- A wheel round a pool cleaner's hose pipe that meets walls before the body does and rolls the head away.
- Datum: top of a washer on the pipe; heights up the pipe axis.
- Pipe: radius 21.5, with a stop of 23.2 up to 1.4, a bearing bead of 22.9 from 19 to 25, and a retaining bead of 22.6 at 36. The hose cuff begins at 57.
- It turns freely, and comes on and off over the top by hand.
- Below it, fixed: a nut of radius 33.3 up to −3; a fin reaching radius 46 at −3, 66 at −29 and 86 at −62. The body reaches 105 at −130; the wheel must reach at least 20 mm beyond that.
- Room: radius 165.
- Load: 20 N along the pipe at the rim, when someone lifts the cleaner by it.
- Sun and pool water. 100,000 a year.

The wheel must give when it strikes and snap on by hand: PP, injection moulded in one piece. Plain PP turns brittle in the sun, so the grade must be UV-stabilised.

The rim reaches a radius of nearly 144 mm, about 38 mm beyond the body. Three spokes arch from the hub over the fixed fin and down to the rim, which sits about 15 mm below the datum. Three leave wide openings, so the wheel drags little water.

Each spoke is 4 mm thick with a 3.5 mm scalloped web beneath. The weakest place is where the web ends, 40 mm inside the rim: 20 N × 40 mm / 33 mm³ = 24 MPa, below PP's yield of about 30 MPa.

The hub runs on the bearing bead. From there up, twelve slots make fingers nearly 15 mm long that spring 0.8 mm over the retaining bead, a strain of about 1%. They let the wheel be pulled off again, so whether they hold the 20 N lift is to be tested.

The model, in CadQuery:

```python
"""Deflector. z, also called s, runs up the pipe axis; the brief's datum, the top of the washer, is at s = 348.2."""

import math
import cadquery as cq

DRAFT = 0.7
TAPER = math.tan(math.radians(DRAFT))
BEAD_S = 383
WASHER_S = (345.6, 348.2)
SPOKES = 3
HUB_FINGERS = 12
HUB_S = (WASHER_S[1] + 0.4, BEAD_S - 0.3)
FINGER_ROOT = 368
RIM_AT, RIM_SECTION, RIM_SLOPE = (139, 333), (10.8, 4.4), 38
RIM_FLUTE, HUB_BLEND = (6, 0.7), 3  # radius and depth of the flute round the rim; radius between hub and spokes
SPOKE_ARCH = [(24, 362), (45, 360), (80, 351.5), (112, 340), (137, 330.8)]  # r, s of its middle
SPOKE_PLAN = [(35, 18), (60, 11.5), (90, 7.5), (116, 6.3), (129, 10), (135, 21)]  # r, half width
SPOKE_T, WEB_T, SPOKE_HUB_R = 4, 3.5, 30.5
SCALLOPS = [(26, 349.5), (43, 349.2), (56, 347.3), (68, 345.2), (80, 343.2), (91, 341.7), (104, 341.5)]


def section(*points):
    """Half a section through a round piece, as r and height, to be revolved about z. A third number rounds that corner."""
    outline = [(r, z) for r, z, *_ in points]
    sketch = cq.Sketch().polygon(outline + outline[:1])
    for r, z, radius in (p for p in points if len(p) == 3):
        sketch = sketch.vertices(cq.selectors.NearestToPointSelector((r, z, 0))).fillet(radius).reset()
    return sketch


def wall_along_x(x, y, z, thick, taper=TAPER):
    """A rib along x that is thick at z[0] and thins with its draft toward z[1]."""
    less = taper * abs(z[1] - z[0])
    length = x[1] - x[0]
    return (
        cq.Workplane("XY", origin=((x[0] + x[1]) / 2, y, z[0]))
        .rect(length, thick)
        .workplane(offset=z[1] - z[0])
        .rect(length - 2 * less, thick - 2 * less)
        .loft(ruled=True)
    )


def turned(r, y, angle):
    """The point (r, y) turned about the pipe axis."""
    a = math.radians(angle)
    return (r * math.cos(a) - y * math.sin(a), r * math.sin(a) + y * math.cos(a))


def make_deflector():
    s0, s1 = HUB_S
    plate = SPOKE_ARCH[0][1]

    # the scalloped grip under a spoke
    web = cq.Workplane("XZ").moveTo(*SCALLOPS[0])
    for b in SCALLOPS[1:]:
        web = web.sagittaArc(b, 1.5)
    web = (
        web.lineTo(SCALLOPS[-1][0], SCALLOPS[-1][1] + 1.3)
        .lineTo(*SPOKE_ARCH[2])
        .lineTo(*SPOKE_ARCH[1])
        .lineTo(SCALLOPS[0][0], plate)
        .close()
        .extrude(2, both=True)
        .intersect(wall_along_x((20, 120), 0, (plate + 1, s0 - 8), WEB_T))
    )

    # spokes
    over, under = ([(r, s + side * SPOKE_T / 2) for r, s in SPOKE_ARCH] for side in (1, -1))
    arch = (
        cq.Workplane("XZ")
        .moveTo(*over[0])
        .spline(over[1:], includeCurrent=True)
        .lineTo(*under[-1])
        .spline(under[-2::-1], includeCurrent=True)
        .close()
        .revolve(360, (0, 0, 0), (0, 1, 0))
    )
    tip = SPOKE_PLAN[-1]
    plan = cq.Workplane("XY", origin=(0, 0, RIM_AT[1] - 10)).moveTo(tip[0], -tip[1])
    for k in range(SPOKES):
        here, following = k * 360 / SPOKES, (k + 1) * 360 / SPOKES
        left = [turned(r, y, here) for r, y in SPOKE_PLAN[::-1]]
        right = [turned(r, -y, following) for r, y in SPOKE_PLAN]
        middle = turned(SPOKE_HUB_R, 0, (k + 0.5) * 360 / SPOKES)
        plan = plan.threePointArc(turned(math.hypot(*tip), 0, here), left[0])
        plan = plan.spline(left[1:] + [middle] + right, includeCurrent=True)
    wheel = arch.intersect(plan.close().extrude(50))

    # rim
    radius, depth = RIM_FLUTE
    reach = RIM_SECTION[1] / 2 + radius - depth
    dr, ds = turned(reach, 0, RIM_SLOPE - 90)
    flute = (
        cq.Workplane("XZ")
        .moveTo(RIM_AT[0] + dr, RIM_AT[1] + ds)
        .circle(radius)
        .revolve(360, (0, 0, 0), (0, 1, 0))
    )
    rim = (
        cq.Workplane("XZ")
        .pushPoints([RIM_AT])
        .slot2D(*RIM_SECTION, RIM_SLOPE)
        .revolve(360, (0, 0, 0), (0, 1, 0))
        .cut(flute)
    )
    wheel = wheel.union(rim)

    # hub
    profile = section(
        (24.3, s0), (26.3, s0), (26.6, plate), (29.5, plate), (29.5, plate + 1.3),
        (25.7, plate + 2.2, HUB_BLEND), (25.3, s1 - 2.5, 2), (23.8, s1), (21.8, s1),
        (21.8, s1 - 2), (23.45, s1 - 5.5), (23.8, s0 + 0.6),
    )
    wheel = wheel.union(cq.Workplane("XZ").placeSketch(profile).revolve(360, (0, 0, 0), (0, 1, 0)))

    for k in range(SPOKES):
        wheel = wheel.union(web.rotate((0, 0, 0), (0, 0, 1), k * 360 / SPOKES))

    slot = wall_along_x((20, 28), 0, (s1 + 1, FINGER_ROOT), 1.7)
    for k in range(HUB_FINGERS):
        wheel = wheel.cut(slot.rotate((0, 0, 0), (0, 0, 1), 15 + k * 360 / HUB_FINGERS))
    return wheel


result = make_deflector()
```
